Resist flung from a 100 mm wafer at 7,000 rpm, and the pieces if the wafer breaks (3.2 J in all), must be stopped by this removable ring and the liquid returned to the bowl beneath. Taking the deck's top face as zero, the wafer spins between -1 and -0.5 mm, the closed lid's underside is at +20 mm, and the ring's lower edge stands at -5 mm on a 45° step in the bowl, which widens upward from 188 to 193 mm bore. A hand reaches through the ring with at least 25 mm of room all round the wafer, and the 150 made each year are washed in PGMEA and isopropanol.

The ring has to stop fragments at wafer height, yet leave a wide mouth for the hand. I spin it from 1.2 mm stainless 304, which needs only a former and stands the solvents.

- **Skirt:** 192 mm outside, so it enters the 193 mm bore with 0.5 mm a side. It stays straight for 8 mm above its lower edge, and the wafer lies 4 mm up, level with straight steel. A whole wafer carries ½ × 1.2×10⁻⁵ × 733² = 3.2 J; a burst test must show that 1.2 mm holds it.
- **Cone:** it rises inward at 37° from level, over the spray, to a 158 mm mouth. That leaves (158 - 100)/2 = 29 mm of finger room.
- **Edges:** the top is faced at 22.6 mm, which blunts the cone's sharp end and clears the lid by 2.4 mm. Mouth and skirt have 0.3 mm chamfers; the skirt's outer one sits on the bowl's step and centres the ring.

CAD program (OpenSCAD, mm):

```openscad
// Splash ring. Spun cone whose skirt drips inside the bowl; its mouth is bored out, and both ends are faced and chamfered. Origin: the middle of its lower edge.

$fn = 96;

SHEET_EDGE = 0.3;
RING_D = 192;
RING_MOUTH = 158;
RING_H = 23;
RING_SKIRT = 10;
RING_T = 1.2;
RING_R = 2.5;
RING_TOP = RING_H - 0.4;  // faced to this height, which blunts the mouth through which the hand goes

shoulder = [RING_D / 2, RING_SKIRT];
mouth = [RING_MOUTH / 2, RING_H];

// The section of a bent sheet, which lies inside the outline; radius is that inside each bend.
module folded(outline, thickness, radius) {
    difference() {
        offset(r = radius + thickness) offset(delta = -radius - thickness) polygon(outline);
        offset(r = radius) offset(delta = -radius - thickness) polygon(outline);
    }
}

// The room left by the bore, the two faced ends and their chamfers.
module trimmed() {
    bore = RING_MOUTH / 2;
    lower_in = RING_D / 2 - RING_T + SHEET_EDGE;
    lower_out = RING_D / 2 - SHEET_EDGE;
    polygon([
        [bore, lower_in - bore],
        [lower_in, 0],
        [lower_out, 0],
        [lower_out + RING_TOP, RING_TOP],
        [bore + SHEET_EDGE, RING_TOP],
        [bore, RING_TOP - SHEET_EDGE]
    ]);
}

// The sheet runs past both ends, where it is trimmed.
far_end = 2 * mouth - shoulder;

rotate_extrude($fn = 360)
    intersection() {
        folded([
            [RING_D / 2, -RING_SKIRT],
            shoulder,
            far_end,
            [far_end[0], -RING_SKIRT]
        ], RING_T, RING_R);
        trimmed();
    }
```
